A marker pole on a small research craft stands in an upright made of 15 mm stainless angle, 3 mm thick. The angle is fixed to the back of a 20 mm high slotted crossbar by one M5 screw, 9 mm from its corner edge, and would turn about it. The foot has to stop that turn with a second M5 screw in the same slot, 30 mm from the first. A snag of 10 N along the crossbar at the pole's top, 835 mm above the slot, is the worst load for this turn. The craft works in sea water, and 25 feet a year are enough.

The second screw needs a lever along the crossbar, which a short arm welded to the upright's edge gives. It is 316 flat bar, the same metal as the upright, so the weld and the passivating are straightforward.

The snag gives 10 x 0.835 = 8.4 N·m, so two screws 30 mm apart carry about 280 N each. The foot is 20 mm high, like the crossbar's face, and 3 mm thick, level with the angle's leg. At the weld, 21 mm from its screw, the stress is 280 x 21 / 200 mm³ = 29 MPa.

The bar is sawn to 30 mm, which leaves 9 mm beyond the hole's centre. One 5.5 mm hole on the middle line lets the screw find its nut in the slot. There is nothing to bend or mill.

CAD program (build123d, mm):

```python
"""Mast foot. A flat bar along z, welded at z = 0 to the post's corner edge; its screw keeps the post upright. On the craft z lies along the crossbar, and x points up."""

from build123d import *

PROFILE = 20
M5_CLEAR = 5.5
POST_FOOT = 30
POST_T = 3
POST_HOLE = 9
POST_PITCH = 30
ON_FLOOR = (Align.CENTER, Align.CENTER, Align.MIN)
Y = Vector(0, 1, 0)


def rod(d, start, way, length):
    return Solid.make_cylinder(d / 2, length, Plane(origin=start, z_dir=way))


with BuildPart() as foot:
    Box(PROFILE, POST_T, POST_FOOT, align=ON_FLOOR)
    add(rod(M5_CLEAR, (0, -POST_T / 2, POST_PITCH - POST_HOLE), Y, POST_T), mode=Mode.SUBTRACT)

result = foot.part
```
